On an X-ray C-arm, the housing of the tube stands up from the inner face of the arc and leaves a deep corner that is hard to wipe. A fairing shall close it. Origin at the arc's centre, x toward the detector, y toward the patient.

- Arc: inner face R920, flat for 91 mm to each side of its middle plane.
- Tube housing: its wall stands at y = −234 where x = −885, and leans away by 3° as x rises. Its top is at x = −676, and the fairing must stay below that.
- The fairing lies on the side of lower y and runs out on to the arc.
- It carries no load but a leaning hand. It is wiped with disinfectant daily and must be flame retardant.
- The housing comes off for service while the fairing stays.
- 150 a year.

A hollow shell, open toward the arc, shall do this, together with a soft filler on the tube housing. Its rim follows the arc's inner face at R919.9, which leaves 0.1 mm for adhesive. It is at most 180 mm wide, so the rim sits on the flat of 182.

The wall toward the tube housing starts about 2 mm from it and moves away with height, so the housing lifts off freely. But this leaves an open slot about 180 mm deep, 2 mm wide at its foot and at least 15 mm at the top, which no cloth can clean. The housing's designer is therefore asked for a soft, flame-retardant filler with a closed skin, bonded to the housing's wall and shaped to fill the slot over its whole depth and the fairing's width of 180 mm. It thickens upward as the slot does, so it lifts off with the housing. Without it the slot stays, and the fairing does not meet its purpose.

Away from the housing the top runs straight on until it meets the arc at y = −591, at an open angle of 140°, which a cloth can follow. A steep wall down from y = −393, leaning 20° from x, would make the fairing shorter, but at its foot the arc's face is itself turned by 28°, so wall and arc would enclose a new corner of 82°, about 110 mm deep. The top lies at x = −705, 29 mm below the housing's.

ABS V0 is flame retardant and can be wiped. The shell is injection moulded with an even 3 mm wall, and every side has at least 1° of draft along x, so a plain two-part mould without slides will do. At 150 a year the mould weighs on the price; in return the curved rim needs no trimming.

CAD program (FreeCAD, mm):

```python
"""Tube fairing."""

import math
import FreeCAD as App
import Part
from FreeCAD import Vector

MOULD_WALL, MOULD_DRAFT, MOULD_EDGE = 3, 1, 7  # moulded shells
BOND = 0.1
ARC_R = {"A": 970, "B": 1325}
ARC_DEPTH = 100
HOOD_Y = (-235, 335)


def outline(points):
    """A face through points."""
    return Part.Face(Part.makePolygon(points + points[:1]))


def mould_body(corners, half, inset=0):
    """The outside of a moulded shell, or with inset its inside. It is drawn along x, and is 2 x half wide at its base.

    The corners are (x, y, corner radius)."""
    base, top = min(p[0] for p in corners), max(p[0] for p in corners) + 1
    ends = [(x, half - inset - (x - base) * math.tan(math.radians(MOULD_DRAFT))) for x in (base, top)]

    face = outline([Vector(p[0], p[1], 0) for p in corners])
    if inset:
        face = face.makeOffset2D(-inset)
    face.translate(Vector(0, 0, -half - 1))
    body = face.extrude(Vector(0, 0, 2 * (half + 1)))
    for corner in corners:
        if len(corner) > 2:
            place = Vector(corner[0], corner[1], 0)
            upright = [e for e in body.Edges if abs(e.CenterOfMass.z) < 1]
            edge = min(upright, key=lambda e: e.CenterOfMass.distanceToPoint(place))
            body = body.makeFillet(corner[2] - inset, [edge])

    sides = outline([Vector(x, -1000, -z) for x, z in ends] + [Vector(x, -1000, z) for x, z in ends[::-1]])
    body = body.common(sides.extrude(Vector(0, 2000, 0)))
    edges = [e for e in body.Edges
             if abs(e.CenterOfMass.z) > half / 2 and e.CenterOfMass.x > base + inset + 1]
    return body.makeFillet(MOULD_EDGE - inset, edges)


def moulded(corners, half, room_r):
    """A shell of even wall, as far as it lies in the room."""
    shell = mould_body(corners, half).cut(mould_body(corners, half, MOULD_WALL))
    room = Part.makeCylinder(room_r, 2 * (half + 1), Vector(0, 0, -half - 1))
    return shell.common(room)


INSIDE_R = {plane: ARC_R[plane] - ARC_DEPTH / 2 - BOND for plane in "AB"}
# The top runs out on to the arc at y = -591; the corners at y = -620 lie beyond the arc's face, and are cut away
TUBE_FAIRING = [(-905, -620), (-705, -620, 12), (-705, HOOD_Y[0] - 5, 12), (-905, HOOD_Y[0] - 1)], 90, INSIDE_R["A"]

result = moulded(*TUBE_FAIRING)
Part.show(result)
```
